- Guides the push rod of a tiller autopilot where it leaves the case.
- Rod: stainless, 12 mm across, with a trapezoidal thread of 2 mm pitch all along. Its crests are about 0.7 mm wide. It slides at up to 31 mm/s and does not turn.
- Housing: a cap of stainless steel 316 with a 16 mm bore. Its rear 12 mm are a spigot threaded M20 x 1 outside, which leaves a wall of about 1.7 mm. Datum is the rear face of a felt wiper in that bore. The bore runs 17 mm back from there, and a fixed web stands 20.5 mm back.
- Side load: up to about 140 N with the rod fully out.
- Greased, behind a rubber bellows, but salt air gets in.
- One per pilot, 300 pilots a year.

A threaded rod is a hard partner for a bearing, since only its crests touch. A plastic sleeve would be scored by them sooner, so I use phosphor bronze, which also stands salt air.

I use nearly all the room and make it 20 mm long. The last 3 mm stick out of the cap, and half a millimetre is left before the web. Nine or ten thread crests then carry the rod. They cover roughly a third of the surface, so 140 N makes 140/(12 × 20 × 0.36) = 1.6 MPa.

The outside is 16.03 mm (r6, for an H7 bore), a light press in the 16 mm bore. The 0.03 mm of squeeze presses on the cap's thin spigot with about 31 MPa and stretches its wall with 31 × 8/1.7 = 146 MPa, while annealed 316 yields at about 205. An outside of 16.05 mm would be too tight: it would press with about 52 MPa and stretch the wall with 52 × 8/1.7 = 245 MPa. The rod bore is 12.1 mm, which leaves some play after the press has closed it a little. Both are turned in one chucking, so they run true to each other. All edges are broken by 0.4 mm, to start the press and to let the thread slide in without catching.

The model, in CadQuery:

```python
"""Guide bush. z runs forward along the rod from the bush's rear end; the wiper's rear face is at z = 20."""

import cadquery as cq

CAP_BORE = 16
BUSH_L = 20
BUSH_BORE = 12.1
BUSH_PRESS = 0.03  # r6 in an H7 bore; more would overstrain the cap's thin spigot


def ring(bore, d, length, lead_in):
    """A plain ring, with all four edges broken."""
    return (
        cq.Workplane("XY")
        .circle(d / 2)
        .circle(bore / 2)
        .extrude(length)
        .faces("<Z or >Z")
        .edges()
        .chamfer(lead_in)
    )


bush = ring(BUSH_BORE, CAP_BORE + BUSH_PRESS, BUSH_L, 0.4)

result = bush
```
